- Holds the motor and encoder connectors at the back of a gantry's left riser.
- Datum: centre line of the riser's end face, heights from the bench.
- Riser end: 57 mm wide, 150 mm high. A bay 46 mm wide is open from 122 mm up to the top, for the connectors' backs. M4 threads at 18 mm each side, 87 and 110 mm up.
- A module stands on the riser's top, so nothing may rise above 150 mm.
- Two M12 panel connectors, 12.5 mm each side, 134 mm up. Each is fitted from behind: 20 mm shoulder, M16 × 1.5 neck 8 mm long with a flat 7.0 mm from its centre, and a nut 2.8 mm thick in front.
- Students plug and unplug them by hand, and the connectors must not turn.
- Quantity: 60 a year.

Plugs are turned and pulled here by hand, so each connector has to be keyed to the plate. The holes are 16.2 mm with a flat 7.1 mm from the centre, which matches the neck's flat. A laser cuts that shape as easily as a round hole; a drill could not.

The plate is 5052 sheet, 3.04 mm thick. With the 2.8 mm nut that uses 5.8 of the neck's 8 mm. It is anodised.

It is 56 mm wide, inside the riser's edges, and its top is at 149 mm, 1 mm below the module. From there it reaches 80 mm down, because the bay leaves only 5.5 mm walls above 122 mm, too thin for M4 threads: the four screws sit below it in solid riser. The corners are rounded to 3 mm.

The model, in build123d:

```python
"""Left socket plate. Origin in the middle of its top edge, 149 mm above the bench, on the riser's end face; y runs away from the riser, z up."""

from typing import NamedTuple
from build123d import *

RIGHT = (1, 0, 0)
FRONT = (0, -1, 0)
BACK = (0, 1, 0)
PITCH = {2.5: 0.45, 3: 0.5, 4: 0.7, 5: 0.8, 6: 1, 8: 1.25, 16: 1.5}
CLEAR = {2.5: 2.9, 3: 3.4, 4: 4.5, 5: 5.5, 6: 6.6}
RUN_OUT = 2  # pitches drilled beyond a blind thread


class Holes(NamedTuple):
    """Equal holes: their mouths, the way into the metal, diameter and depth (of the thread, if tapped)."""

    at: list
    way: tuple
    d: float
    depth: float
    kind: str = "drilled"  # or tapped, reamed, milled, bored
    through: bool = False
    head: tuple = ()  # counterbore: diameter, depth
    sink: float = 0  # diameter of a 90 degree countersink or lead-in


RISER_H = 150
SOCKET_X = 12.5
SOCKET_Z = RISER_H - 16
SOCKET_OUT_X = 41
SOCKET_PITCH = 26
SOCKET_HOLE = 16.2
SOCKET_FLAT = 7.1
PANEL_T, PANEL_XS, PANEL_TOP, PANEL_H, PANEL_R, OUTER_SOCKETS = 3.04, ((-28, 28), (-28, 54)), RISER_H - 1, 80, 3, (0, 3)
PANEL_SCREWS = [(x, z) for z in (110, 87) for x in (-18, 18)]


def sockets(outer):
    """Connector places on a plate, from its top edge: motor, encoder, then any outer ones in a column; this plate has none."""
    z = SOCKET_Z - PANEL_TOP
    return [(-SOCKET_X, z), (SOCKET_X, z)] + [(SOCKET_OUT_X, z - k * SOCKET_PITCH) for k in range(outer)]


PANEL_HOLES = Holes([(x, PANEL_T, z - PANEL_TOP) for x, z in PANEL_SCREWS], FRONT, CLEAR[4], PANEL_T, through=True)


def facing(point, way, x=None):
    """The place at point whose z runs along way."""
    return Plane(point, x_dir=x or (BACK if abs(way[0]) > 0.9 else RIGHT), z_dir=way).location


def across(y):
    """The sketch plane (x, z) at y."""
    return Plane.XZ.offset(-y)


def half_section(points):
    """A closed (radius, z) outline to revolve about z."""
    with BuildSketch(Plane.XZ) as sketch:
        Polygon(*points, align=None)
    return sketch.sketch


def hole_shape(h):
    r = h.d / 2
    mouth = [(h.head[0] / 2, 0), (h.head[0] / 2, h.head[1]), (r, h.head[1])] if h.head else [(h.sink / 2, 0), (r, h.sink / 2 - r)] if h.sink else [(r, 0)]
    if h.through or h.kind in ("milled", "bored"):
        floor = [(r, h.depth), (0, h.depth)]
    elif h.kind == "tapped":
        core, deep = r - PITCH[h.d] / 2, h.depth + RUN_OUT * PITCH[h.d]
        floor = [(r, h.depth), (core, h.depth), (core, deep), (0, deep + 0.6 * core)]
    else:
        floor = [(r, h.depth), (0, h.depth + 0.6 * r)]
    with BuildPart() as shape:
        revolve(half_section([(0, 0), *mouth, *floor]), Axis.Z)
    return shape.part


def drill(*patterns):
    """Cuts the holes in the part that is being built."""
    for h in patterns:
        shape = hole_shape(h)
        with Locations(*[facing(p, h.way) for p in h.at]):
            add(shape, mode=Mode.SUBTRACT)


def socket_section(d, flat):
    with BuildSketch() as sketch:
        Circle(d / 2)
        with Locations((0, -flat)):
            Rectangle(d, d, align=(Align.CENTER, Align.MAX), mode=Mode.SUBTRACT)
    return sketch.sketch


xs = PANEL_XS[0]
outer = OUTER_SOCKETS[0]

hole = socket_section(SOCKET_HOLE, SOCKET_FLAT)
with BuildPart() as plate:
    with BuildSketch(across(0)):
        with Locations((sum(xs) / 2, -PANEL_H / 2)):
            RectangleRounded(xs[1] - xs[0], PANEL_H, PANEL_R)
        with Locations(*sockets(outer)):
            add(hole, mode=Mode.SUBTRACT)
    extrude(amount=PANEL_T, dir=BACK)
    drill(PANEL_HOLES)

result = plate.part
```
